A control cabinet of 1.5 mm sheet has a hinged door, 1,362 mm high and 25 deep at its folded edges, which needs something to shut against on the latch side. From the cabinet's side wall and the plane of the door's front, the door's edge is 22.5 mm in from the wall; the latch's cam turns behind the stop, with its near face 26.8 mm back and its tip 28.5 mm from the wall. The front jamb takes up the first 1.5 mm behind the door's front plane. It is pulled on by hand whenever the door is latched, and 30 are needed a year.

The stop has to fill the space between the door's folded edge, 25 mm back, and the cam at 26.8. A sheet of 1.5 mm leaves 0.3 for the cam to turn behind it, so the part is an angle of the cabinet's own DC01. That 0.3 holds for bare metal only. Paint of 0.06 to 0.08 on the stop's two faces, on the door's edge and under the latch takes 0.24 to 0.32, and the door's fold may be 0.2 out, so a plain cam can jam by about 0.2. The latch's designer is therefore asked to mill the cam's near face back by 0.5 mm over its last 15 mm, which covers the 14 or so that pass behind the stop. That makes the gap 0.8 in bare metal, and leaves 0.28 at worst. A stop of 1 mm sheet would give the same room, but has less than half the strength against a pull on the latched door.

One leg, about 20 mm wide, lies on the side wall and is welded there; it points forward and ends short of the jamb. The other stands 42 mm out from the wall. It reaches about 20 mm behind the door's edge and gives the cam about 14 mm to grip.

It runs the door's full 1,362 mm, so the folded edge bears along its whole height and the gap is covered. It isn't sealed against dust: steel meets steel without a gasket, and the cam's play lets the latched door stand up to 0.8 off. Laser-cut, folded once and painted with the welded cabinet, it needs no holes.

CAD program (FreeCAD, mm):

```python
"""Door stop. An angle inside the latch jamb; the door shuts against y = 0."""

import math

import FreeCAD as App
import Part
from FreeCAD import Vector

SHEET = 1.5
CAB_DOOR_X, CAB_DOOR_Z = (-518, -24), (564, 1926)


def size_of(span):
    return span[1] - span[0]


def bend_radius(t):
    return t if t <= 2 else 1.5 * t


end_x = CAB_DOOR_X[1] - 18
inner = bend_radius(SHEET)
outer = inner + SHEET
bend = Vector(-outer, SHEET - outer, 0)  # centre of the bend
diagonal = Vector(math.sqrt(0.5), math.sqrt(0.5), 0)

# Section of the bent sheet, from the free end of the short leg
p1 = Vector(0, -20, 0)
p2 = Vector(0, bend.y, 0)
p3 = Vector(bend.x, SHEET, 0)
p4 = Vector(end_x, SHEET, 0)
p5 = Vector(end_x, 0, 0)
p6 = Vector(bend.x, 0, 0)
p7 = Vector(-SHEET, bend.y, 0)
p8 = Vector(-SHEET, -20, 0)

section = Part.Wire([
    Part.LineSegment(p1, p2).toShape(),
    Part.Arc(p2, bend + diagonal * outer, p3).toShape(),
    Part.LineSegment(p3, p4).toShape(),
    Part.LineSegment(p4, p5).toShape(),
    Part.LineSegment(p5, p6).toShape(),
    Part.Arc(p6, bend + diagonal * inner, p7).toShape(),
    Part.LineSegment(p7, p8).toShape(),
    Part.LineSegment(p8, p1).toShape(),
])

result = Part.Face(section).extrude(Vector(0, 0, size_of(CAB_DOOR_Z)))
Part.show(result)
```
